A robot joint is held after a power cut by a pin that drops beside its motor shaft. This wheel turns with the shaft and is what the pin catches. One wheel must serve wrists and elbow.

Heights from the shaft's shoulder:

- Shaft: 14 mm across; shoulder 17 mm across at 0.
- Disc springs, 25.7 mm outside and 14.3 mm inside, press from 1.5 mm upward on their outer edge: 125 N in a wrist, 315 N in the elbow.
- The wheel must slip at about 0.28 and 0.7 N m.
- Pin at radius 20.5 mm: its 4 mm stem stands beside the wheel while lifted; its 9 mm collar spans −1.5 to 1.5 mm when down and starts at 2 mm when lifted.
- Caught within a quarter turn.
- Speed up to 3,030 rpm.
- 2,400 a year.

The stem's inner side is at radius 18.5 mm and the collar's at 16 mm, so only something that ends between the two can pass the stem and still be caught. Four arms reach to 18 mm: 0.5 mm clear of the stem, 2 mm into the collar's path. Four of them give a catch within 90°, with over 50° open for the collar to drop into.

The flat shape is laser-cut from C45, then hardened against the collar's blows and ground, because one face rubs on the shaft's shoulder. It is 1.5 mm thick, to put the springs where they belong. The wheel slips on the shoulder, and the springs slip at their inner edge, where the lever is shortest. With friction of 0.15 that takes 315 × 0.15 × (7.75 + 7.15) / 1,000 = 0.70 N m, and 0.28 N m under 125 N.

The core is 29 mm across, to carry the springs' outer edge. The arms are 4 mm wide and only 3.5 mm long: 41 N at 2.5 mm makes 26 MPa. A blow at full speed remains to be tested. The bore is 14.05 mm, free on the shaft. It is cut small and ground to size after hardening, because a laser leaves about ±0.1 mm and the heat moves it further.

The part in CadQuery (millimetres):

```python
"""Small brake wheel."""

import math
import cadquery as cq

tail = 14  # shaft
star, star_core, star_arm, star_blend = 1.5, 14.5, 4, 1.5  # brake wheel: thickness, core, an arm's width
pin_r = 20.5
SLIDE_FIT = 0.05  # clearance of the brake wheel and of its pin, on the diameter
PIN_D = 4
star_r = pin_r - PIN_D / 2 - 0.5
stock = 0

wheel = (
    cq.Workplane("XY")
    .circle(star_core)
    .extrude(star)
    .union(cq.Workplane("XY").rect(2 * star_r, star_arm).extrude(star))
    .union(cq.Workplane("XY").rect(star_arm, 2 * star_r).extrude(star))
)
wheel = wheel.edges("|Z").filter(lambda e: math.hypot(e.Center().x, e.Center().y) > star_r).fillet(1)
wheel = (
    wheel.edges("|Z")
    .filter(lambda e: abs(math.hypot(e.Center().x, e.Center().y) - star_core) < 0.01)
    .fillet(star_blend)
)
bore = cq.Workplane("XY").circle((tail + SLIDE_FIT) / 2 - stock).extrude(star)

result = wheel.cut(bore).rotate((0, 0, 0), (0, 0, 1), 45)
```
